Eighty of these sheets make the 28 mm stator stack of a two-phase stepper motor, which is also the middle of its body.
- Rotor: 35.9 mm diameter, 50 teeth, up to 4,000 r/min; 200 full steps a turn.
- End castings centre in a 36 mm bore and clamp the stack. The front one has conical spots, 2.4 mm wide and 1.2 mm deep, at (12.5, -27.5) and quarter turns, as room for pegs on the last sheet.
- Four M3 tie screws at (-17, -26) from the axis and quarter turns.
- 3 mm spring pins at (17, -26); the hole pattern repeats each quarter turn.
- O-rings, 54 mm inside and 1 mm thick, seal on both end faces.
- Windings: 100 turns of 0.25 mm wire on each pole, laid by a needle through the slot's mouth.
- Outline: 60 mm square, with corner recesses 9.5 mm deep and root R4.5 for the mounting screws' key.
- The stack must conduct to earth and hold together before winding.
- 1,600,000 sheets a year.

At 4,000 r/min fifty teeth pass 3,300 times a second, so the stator needs thin sheet: 0.35 mm M270-35A, stamped in a progressive die.

I use eight poles, 45 degrees apart. That is 6.25 tooth pitches, so each pole stands a quarter pitch off its neighbour, which gives the 1.8 degree step. Each pole is 7 mm wide and carries six teeth, with gaps 0.7 mm deep. The shoes leave a 1.9 mm mouth for the winding needle.

The slots end at radius 25.5. This leaves a 4.5 mm yoke at the flats and an unbroken ring for the O-rings to seal on.

In each side lobe a half-sheared peg, 1.5 mm wide and 0.2 mm high, presses into the pit of the next sheet. The stack leaves the die as one conducting block, and its bore is then honed to size.

With pegs on all eighty sheets, each stack would also lock onto the one before it in the die. So on one sheet in eighty, the front one of each stack, a punch stroke cuts 1.5 mm holes right through in place of the four pegs. The pegs of the sheet behind reach 0.2 mm into these holes and end 0.15 mm short of the stack's face, so the spots in the front casting stay empty. The program gives the pegged sheet, or the front one if FRONT_SHEET is set to True.

CAD program (FreeCAD, mm):

```python
"""Stator lamination."""

from math import cos, pi, radians, sin, sqrt
import FreeCAD as App
import Part
from FreeCAD import Vector

FRAME = 60
LOBE = 41  # width of a side between the corner recesses
LOBE_R, RECESS_R = 2, 4.5
SCREW_ALONG, SCREW_OUT = 17, 26  # one screw in each lobe
CLEARANCE = {2: 2.3, 2.5: 2.9, 3: 3.4}
SHEET = 0.35
ROTOR_TEETH, POLES = 50, 8
TOOTH_SHARE = 0.42  # tooth width over pitch
SHOE_SLOPE = 30


class MOTOR:
    bore = 36
    teeth = 6
    tooth_h = 0.7
    pole = 7
    shoe = 19.5
    back = 25.5


INTERLOCK_D, INTERLOCK_H = 1.5, 0.2  # half-sheared pegs, which the die presses into the pits of the next sheet
INTERLOCK_ALONG = 12.5
INTERLOCK_OUT = 27.5
FRONT_SHEET = False  # True gives the front sheet of a stack, False any of the 79 behind it
DOWEL_D = 3
THROUGH = 1  # cutters reach this far above and below z = 0
Z_AXIS = Vector(0, 0, 1)


def turn(x, y, angle):
    a = radians(angle)
    return x * cos(a) - y * sin(a), x * sin(a) + y * cos(a)


QUARTERS = (0, 90, 180, 270)
POLE_ANGLES = [k * 360 / POLES for k in range(POLES)]
SLOT_ANGLE = 180 / POLES
TIE_SCREWS = [turn(-SCREW_ALONG, -SCREW_OUT, a) for a in QUARTERS]
ADAPTER_SCREWS = [turn(SCREW_ALONG, -SCREW_OUT, a) for a in QUARTERS]
STATOR_INTERLOCKS = [turn(INTERLOCK_ALONG, -INTERLOCK_OUT, a) for a in QUARTERS]


def upright_edges(shape, low, high):
    """The edges along z whose |x| + |y| lies between low and high."""
    return [e for e in shape.Edges
            if e.BoundBox.ZLength > SHEET / 2
            and low < abs(e.CenterOfMass.x) + abs(e.CenterOfMass.y) < high]


def body_outline():
    """The square with its four corner recesses, which let a key reach the mounting screws."""
    wide = Part.makeBox(FRAME, LOBE, SHEET, Vector(-FRAME / 2, -LOBE / 2, 0))
    tall = Part.makeBox(LOBE, FRAME, SHEET, Vector(-LOBE / 2, -FRAME / 2, 0))
    body = wide.fuse(tall).removeSplitter()
    body = body.makeFillet(RECESS_R, upright_edges(body, LOBE - 0.1, LOBE + 0.1))
    tip = (FRAME + LOBE) / 2
    return body.makeFillet(LOBE_R, upright_edges(body, tip - 0.1, tip + 0.1))


def slot_corners(core):
    """Where a pole's side meets its shoe and the yoke, measured along and across that pole."""
    side = core.pole / 2
    neck = (core.shoe - side * sin(radians(SHOE_SLOPE))) / cos(radians(SHOE_SLOPE))
    return (neck, side), (sqrt(core.back ** 2 - side ** 2), side)


def slot_outline(core):
    """The winding slot that lies along x."""
    (nx, ny), (rx, ry) = (turn(*p, -SLOT_ANGLE) for p in slot_corners(core))
    apex = core.shoe / cos(radians(SHOE_SLOPE - SLOT_ANGLE))
    z = -THROUGH
    sides = Part.makePolygon([Vector(rx, -ry, z), Vector(nx, -ny, z), Vector(apex, 0, z),
                              Vector(nx, ny, z), Vector(rx, ry, z)])
    back = Part.Arc(Vector(rx, ry, z), Vector(core.back, 0, z), Vector(rx, -ry, z)).toShape()
    return Part.Face(Part.Wire(sides.Edges + [back])).extrude(Vector(0, 0, 2 * THROUGH))


def slot_opening(core):
    """Width of the gap between two pole shoes, through which the winding needle passes."""
    return core.bore * sin(radians(SLOT_ANGLE - (core.teeth - 1 + TOOTH_SHARE) * 180 / ROTOR_TEETH))


def tooth_gap(d):
    return (1 - TOOTH_SHARE) * pi * d / ROTOR_TEETH


def winding_slots(core):
    slot = slot_outline(core)
    return [slot.rotated(Vector(), Z_AXIS, SLOT_ANGLE + a) for a in POLE_ANGLES]


def gap_cutter(core, length, width):
    """A box across the bore's edge, on the x axis."""
    return Part.makeBox(length, width, 2 * THROUGH, Vector(core.bore / 2 - length / 2, -width / 2, -THROUGH))


def toothed_bore(core):
    """The bore, with the gaps between the teeth and between the shoes."""
    pitch = 360 / ROTOR_TEETH
    bore = Part.makeCylinder(core.bore / 2, 2 * THROUGH, Vector(0, 0, -THROUGH))
    gap = gap_cutter(core, 2 * core.tooth_h, tooth_gap(core.bore))
    opening = gap_cutter(core, 4, slot_opening(core))
    gaps = [gap.rotated(Vector(), Z_AXIS, a + (k - (core.teeth - 2) / 2) * pitch)
            for a in POLE_ANGLES for k in range(core.teeth - 1)]
    openings = [opening.rotated(Vector(), Z_AXIS, SLOT_ANGLE + a) for a in POLE_ANGLES]
    return bore.multiFuse(gaps + openings).removeSplitter()


def holes(d, places):
    return [Part.makeCylinder(d / 2, 2 * THROUGH, Vector(x, y, -THROUGH)) for x, y in places]


def interlocked(flat, places):
    """A sheet with a peg above and a pit below at each place."""
    pegs = [Part.makeCylinder(INTERLOCK_D / 2, INTERLOCK_H, Vector(x, y, SHEET)) for x, y in places]
    pits = [Part.makeCylinder(INTERLOCK_D / 2, INTERLOCK_H + THROUGH, Vector(x, y, -THROUGH)) for x, y in places]
    return flat.multiFuse(pegs).cut(pits).removeSplitter()


outline, slots, bore = body_outline(), winding_slots(MOTOR), toothed_bore(MOTOR)
flat = outline.cut(bore).cut(slots)
flat = flat.cut(holes(CLEARANCE[3], TIE_SCREWS) + holes(DOWEL_D, ADAPTER_SCREWS)).removeSplitter()

if FRONT_SHEET:
    # The front sheet of each stack has holes in place of its pegs, so that it doesn't lock onto the stack before it in the die
    result = flat.cut(holes(INTERLOCK_D, STATOR_INTERLOCKS))
else:
    result = interlocked(flat, STATOR_INTERLOCKS)

Part.show(result)
```
